Between a robot's roll reducer and its wrist fork runs a turning link, 585 mm long from face to face. The reducer's output is Ø170 and stands 5 mm into the link, with twelve M8 threads on a 154 mm circle and an 8 mm dowel on the same circle, at (−77, 0) mm from the axis. To set the link to zero, a gauge pin goes into the reducer's case at (102, 0), and its collar needs a notch in the link's rim. The fork has a Ø68 bore to centre on and eight M8 threads at (±66, ±14) and (±54, ±35) mm from the axis, with a dowel at (66, 0). In that bore a 68 mm bearing ends 11 mm beyond the joint and must be held there through a 0.5 mm shim. A Ø34 tube spins along the axis, and the fork's grease must not follow it back. Peak bending is about 2,500 N·m at the reducer and 1,000 at the fork, with 1,120 N·m of torsion. Every kilogram loads the elbow; 500 a year.

Weight far out on the arm is dear, so this is a hollow aluminium casting, A356 in T6, cored and sand-cast. It starts as a cone behind the reducer's flange and runs on as a slim tube of about 104 mm with 8 mm walls. At the waist, 218 mm from the reducer, the moment is about 1,940 N·m and the section modulus 53,800 mm³, which gives 36 N/mm² at peak. The torsion adds 10 N/mm² of shear, so the equivalent stress is 40 N/mm², a quarter of the 165 at which the sand-cast alloy yields.

Only the ends are milled, apart from two small pads drilled for cable clamps. Both flanges are 14 mm thick and faced on their backs, so that screw heads sit flat and go in from beside the tube. The rear is bored 5 mm deep to centre on the output. The nose is a spigot 10.5 mm long, 0.04 mm under the fork's bore, so it centres the fork and backs the bearing through the shim. A seat for a 34 × 52 mm lip seal is bored behind it. Dowel holes are slots pointing at the axis, so hole distances may scatter.

The part in build123d (millimetres):

```python
"""Forearm. Its axis is x, counted from the elbow: the reducer's output face lies at x = 262, the fork's joint at x = 847. Spots on both are (y, z)."""

import math
from collections import namedtuple
from functools import cache
from build123d import *

FOREARM = 1025
STOCK = 3  # on cast faces that are machined
DRAFT = 2
SHIM = 0.5  # a pack of DIN 988 rings, picked at assembly
EASY = 0.04
LEAD = 0.5  # lead-in chamfer
SLOT_PLAY = 1  # a dowel beside a pilot or another dowel stands in a slot that points at it, so that their distance may scatter
THREAD_PITCH = {3: 0.5, 4: 0.7, 5: 0.8, 6: 1, 8: 1.25, 10: 1.5, 12: 1.75, 16: 2}
CLEARANCE = {3: 3.4, 4: 4.5, 5: 5.5, 6: 6.6, 8: 9, 10: 11, 12: 13.5, 16: 17.5}
DRILL_POINT = 140
Cut = namedtuple("Cut", "kind side size top floor spots lead centre", defaults=([(0, 0)], 0, (0, 0)))
Teeth = namedtuple("Teeth", "module count start end")


def ring(radius, count, first=0, about=(0, 0)):
    return [polar(radius, first + 360 * k / count, about) for k in range(count)]


def polar(radius, angle, about=(0, 0)):
    return about[0] + radius * math.cos(math.radians(angle)), about[1] + radius * math.sin(math.radians(angle))


def corners(u, v, about=(0, 0)):
    return [(about[0] + a * u, about[1] + b * v) for a, b in ((1, 1), (-1, 1), (-1, -1), (1, -1))]


Reducer = namedtuple("Reducer", "length body flange front back output bore case_screw case_spots output_screw output_spots pin case_pin output_pin cranks", defaults=((),))
ROLL_UNIT = Reducer(80, 184, 222, 22, 47, 170, 72, 8, ring(102, 12, 15), 8, ring(77, 12, 15), 8, [(102, 0)], [(-77, 0)])
SPIGOT = 5  # how deep a link sits over a reducer's output
NOSE_X = 215
ROLL_OUTPUT_X = NOSE_X + ROLL_UNIT.back
GEAR_WIDE = 12
TRANSFER = Teeth(1.5, 38, 0, GEAR_WIDE)
IDLER_X = -TRANSFER.module * TRANSFER.count
CROSS_X = 2 * IDLER_X
FORK_BACK = -178
FORK_SCREWS, FORK_DOWEL = corners(66, 14) + corners(54, 35), [(66, 0)]  # far enough out for a straight driver along the forearm
LARGE_SEAT = 38
FOREARM_END = FOREARM + FORK_BACK
FOREARM_FLANGE, FOREARM_WALL, FORK_FLANGE = 14, 8, (156, 104, 42)
FOREARM_TIP = FOREARM + CROSS_X - LARGE_SEAT - 15 - SHIM  # its spigot centres the fork, and holds the bend mitre gear's bearing
TIES = [(51.5, 535), (50, 745)]
FOREARM_OUTLINE = [(68, 282), (63, 350), (54, 420), (52, 480), *TIES, (47, 830)]  # radius, x
FOREARM_PADS, FOREARM_PAD_Y = (600, 786), -57
NOSE_SEAL, NOSE_SEAL_X = (34, 52, 8), FOREARM_END - 8  # on the bend tube: it keeps the mitres' grease in the wrist
FOREARM_CUTS = [
    Cut("face", "-X", 230, ROLL_OUTPUT_X - SPIGOT - 5, ROLL_OUTPUT_X - SPIGOT),
    Cut("bore", "-X", ROLL_UNIT.output, ROLL_OUTPUT_X - SPIGOT, ROLL_OUTPUT_X, lead=1),
    Cut("back", "-X", (139, 226), ROLL_OUTPUT_X + FOREARM_FLANGE, ROLL_OUTPUT_X + FOREARM_FLANGE + 10),
    Cut("drill", "-X", CLEARANCE[8], ROLL_OUTPUT_X, ROLL_OUTPUT_X + FOREARM_FLANGE + 1, ROLL_UNIT.output_spots),
    Cut("slot", "-X", ROLL_UNIT.pin, ROLL_OUTPUT_X, ROLL_OUTPUT_X + FOREARM_FLANGE + 1, ROLL_UNIT.output_pin),
    Cut("pocket", "-X", 27, ROLL_OUTPUT_X - SPIGOT, ROLL_OUTPUT_X + FOREARM_FLANGE + 1, ROLL_UNIT.case_pin),  # at zero, the collar of a gauge pin in the reducer's case lies in this notch
    Cut("face", "+X", 176, FOREARM_TIP + 5, FOREARM_TIP),
    Cut("spigot", "+X", (68 - EASY, 176), FOREARM_TIP, FOREARM_END, lead=LEAD),
    Cut("pocket", "+X", 59, FOREARM_TIP, NOSE_SEAL_X),
    Cut("bore", "+X", NOSE_SEAL[1], NOSE_SEAL_X, NOSE_SEAL_X - NOSE_SEAL[2], lead=LEAD),
    Cut("back", "+X", (104, 170), FOREARM_END - FOREARM_FLANGE, FOREARM_END - FOREARM_FLANGE - 10),
    Cut("drill", "+X", CLEARANCE[8], FOREARM_END, FOREARM_END - FOREARM_FLANGE - 1, FORK_SCREWS),
    Cut("slot", "+X", 8, FOREARM_END, FOREARM_END - FOREARM_FLANGE - 1, FORK_DOWEL),
]
FOREARM_PAD_CUTS = [Cut("tap", "-Y", 6, FOREARM_PAD_Y, FOREARM_PAD_Y + 8, [(x + way * 12, 0) for x in FOREARM_PADS for way in (-1, 1)])]


def facing(side, level, spot=(0, 0)):
    """The place at a spot and level whose z looks out toward side."""
    way, (u, v) = (1 if side[0] == "+" else -1), spot
    origin, x, z = {"X": ((level, u, v), (0, 1, 0), (way, 0, 0)), "Y": ((u, level, v), (1, 0, 0), (0, way, 0)), "Z": ((u, v, level), (1, 0, 0), (0, 0, way))}[side[1]]
    return Location(Plane(origin, x, z))


def spun(outline, radius=0):
    """A solid of revolution about z from a closed outline (r, z), its corners off the axis rounded."""
    with BuildPart() as solid:
        with BuildSketch(Plane.XZ) as profile:
            add(Face(Wire.make_polygon(outline)))
            if radius:
                fillet([v for v in profile.vertices() if v.X > 0.01], radius)
        revolve(axis=Axis.Z)
    return solid.part


def solid_of(outline, radius=0):
    return spun([(0, outline[0][1]), *outline, (0, outline[-1][1])], radius)


def shape_of(outline, radius=0):
    with BuildSketch() as flat:
        add(Face(Wire.make_polygon(outline)))
        if radius:
            fillet(flat.vertices(), radius)
    face = flat.sketch.face()
    return face if face.normal_at().Z > 0 else -face


def drafted(plane, face, high, edge=0, draft=DRAFT):
    """A face drawn up from a plane with draft, its far edge rounded."""
    with BuildPart() as boss:
        extrude(plane * face, high, taper=draft)
        if edge:
            fillet(boss.faces().sort_by(Axis(plane.origin, plane.z_dir))[-1 if high > 0 else 0].edges(), edge)
    return boss.part


def cutter(cut):
    """What one feature takes away, from z = 0 down."""
    deep, size = abs(cut.top - cut.floor), cut.size
    point = lambda d, z: [(d / 2, -z), (0, -z - d / 2 / math.tan(math.radians(DRILL_POINT / 2)))]
    if cut.kind in ("back", "recess", "spigot", "gland"):
        lead = [(size[0] / 2, -cut.lead)] if cut.lead else []
        return spun([(size[0] / 2 - cut.lead, 0), (size[1] / 2, 0), (size[1] / 2, -deep), (size[0] / 2, -deep), *lead])
    if isinstance(size, tuple):
        with BuildPart() as prism:
            with BuildSketch():
                if cut.kind in ("keyseat", "wall", "groove"):
                    SlotOverall(size[1], size[0], rotation=90)
                else:
                    RectangleRounded(*size, 10)
            extrude(amount=-deep)
        return prism.part
    if cut.kind == "tap":
        core = size - THREAD_PITCH[size]
        return spun([(0, 0), (size / 2, 0), (size / 2, -deep), (core / 2, -deep), *point(core, deep + 2 * THREAD_PITCH[size])])
    if cut.kind == "ream":
        return spun([(0, 0), (size / 2, 0), (size / 2, -deep), (size / 2 - 0.1, -deep), *point(size - 0.2, deep + 1)])
    if cut.kind == "slot":
        x, y, _ = (facing(cut.side, 0, *cut.spots).inverse() * facing(cut.side, 0, cut.centre)).position
        with BuildPart() as slot:
            with BuildSketch():
                SlotCenterToCenter(SLOT_PLAY, size, rotation=math.degrees(math.atan2(y, x)))
            extrude(amount=-deep)
            add(spun([(0, 0), (size / 2 - 0.1, 0), *point(size - 0.2, deep + 1)]))
        return slot.part
    if cut.kind == "drill":
        return spun([(0, 0), (size / 2, 0), *point(size, deep)])
    if cut.kind == "sink":
        return spun([(0, 0), (size / 2, 0), (0, -size / 2)])
    return solid_of([(size / 2 + cut.lead, 0), *([(size / 2, -cut.lead)] if cut.lead else []), (size / 2, -deep)])


def machine(cuts):
    """Cuts the features from the piece that is being built."""
    for side in dict.fromkeys(cut.side for cut in cuts):
        add([facing(side, cut.top, spot) * tool for cut in cuts if cut.side == side for tool in [cutter(cut)] for spot in cut.spots], mode=Mode.SUBTRACT)


def machined(blank, cuts, room=None):
    with BuildPart() as piece:
        add(blank)
        if room:
            add(room, mode=Mode.SUBTRACT)
        machine(cuts)
    return piece.part


def flowing(outline, ends):
    """A solid about x whose side flows through outline (r, x), and runs on through ends to the axis."""
    with BuildPart() as solid:
        with BuildSketch():
            with BuildLine():
                Spline(*[(x, r) for r, x in outline])
                Polyline(*[(x, r) for r, x in (outline[-1], *ends, outline[0])])
            make_face()
        revolve(axis=Axis.X)
    return solid.part


@cache
def forearm_room():
    inside = [(r - FOREARM_WALL, min(x, 806)) for r, x in FOREARM_OUTLINE]
    return flowing(inside, [(22, 828), (22, FOREARM_TIP + 22), (0, FOREARM_TIP + 22), (0, 240), (inside[0][0], 240)])


@cache
def forearm_body():
    rear, front = ROLL_OUTPUT_X - SPIGOT - STOCK, FOREARM_END - FOREARM_FLANGE - STOCK
    with BuildPart() as forearm:
        with BuildSketch(Plane.YZ.offset(front - 4)):
            RectangleRounded(*FORK_FLANGE)
        extrude(amount=40)
        side = [(front - 1.5, 0), (front + 0.5, 60), (FOREARM_END + STOCK - 0.5, 60), (FOREARM_END + STOCK + 1.5, 0)]
        extrude(Plane.XZ * shape_of(side + [(x, -z) for x, z in side[-2:0:-1]]), 100, both=True, mode=Mode.INTERSECT)
        add(flowing(FOREARM_OUTLINE, [(40, 850), (38, FOREARM_TIP + 11), (0, FOREARM_TIP + 11), (0, rear - 8), (91, rear - 8), (92, rear + 24), (72, rear + 27)]))
        extrude(shape_of([(rear - 2, -110), (FOREARM_TIP + 4, -110), (FOREARM_TIP + 4, 110), (rear - 2, 110)]), 100, both=True, taper=1.5, mode=Mode.INTERSECT)
        for x in FOREARM_PADS:  # for cable clamps
            add(drafted(Plane.XZ.offset(30), shape_of(corners(26, 16, (x, 0)), 8), 27, 3, 8))
    return forearm.part


@cache
def make_forearm():
    return machined(forearm_body(), FOREARM_CUTS + FOREARM_PAD_CUTS, forearm_room())


result = make_forearm()
```
